- What it is: the sliding outer tube of a pen's push button.
- Datum: the underside of the end plug's head, where the tube's rear end seats; distances run forward.
- End plug: 7.38 mm body, 10.2 mm long, under an 8.4 mm head. It stays in the tube for good.
- Pocket clip: strip 4 mm wide. Its tongue lies beside the plug, corners 3.73 mm from the axis, and it leaves sideways within the first 2 mm.
- The clip's toe presses on the barrel at 25.6 with about 2 N, which tries to tilt the button.
- Barrel: 8.5 mm bore. A lip at 33 must stop the button after 7 mm of travel.
- A spring 7 mm outside works within the tube.
- Surroundings: bare fingers and isopropanol.
- Quantity: 20,000 a year.

Stopping on the lip after 7 mm makes the tube 33 − 7 = 26 mm long. That length also carries it just past the clip's toe at 25.6 mm, so the toe's push falls within the guided length and does not cock the button.

The outside is 8.4 mm, 0.1 mm free in the barrel. The bore is 7.5 mm: it leaves 0.12 mm round the plug for glue, clears the clip's tongue, whose corners reach 7.46 mm across, and gives the spring 0.5 mm. The wall between is 0.45 mm.

Brass tube turns and parts off cleanly at that wall, and takes a chrome finish that stands fingers and isopropanol. One notch at the rear end, 4.3 mm wide and 2 mm long, lets the clip's leg out with 0.15 mm a side. The outer edges are broken by 0.1 mm so that they slide without scraping.

The model, in FreeCAD:

```python
"""Button shell, rear end up: z = 0 is its front end, and the brief's datum lies at z = SHELL_L."""

import FreeCAD as App
import Part
from FreeCAD import Vector

EDGE = 0.1
CLIP_T, CLIP_W = 0.8, 4
CLIP_BEND = 1.2  # the strip takes no sharper heel
CLIP_HEEL = CLIP_BEND + CLIP_T
NOTCH_W, NOTCH_L = CLIP_W + 0.3, CLIP_HEEL
SHELL_D = 8.4
SHELL_L, SHELL_BORE = 26, 7.5


def tube(outside, bore, length):
    piece = Part.makeCylinder(outside / 2, length)
    rims = [e for e in piece.Edges if isinstance(e.Curve, Part.Circle)]
    piece = piece.makeChamfer(EDGE, rims)
    return piece.cut(Part.makeCylinder(bore / 2, length))


shell = tube(SHELL_D, SHELL_BORE, SHELL_L)
notch = Part.makeBox(  # notch for the clip's leg
    NOTCH_W, SHELL_D / 2, NOTCH_L,
    Vector(-NOTCH_W / 2, SHELL_D / 4, SHELL_L - NOTCH_L),
)
shell = shell.cut(notch)

result = shell
Part.show(result)
```
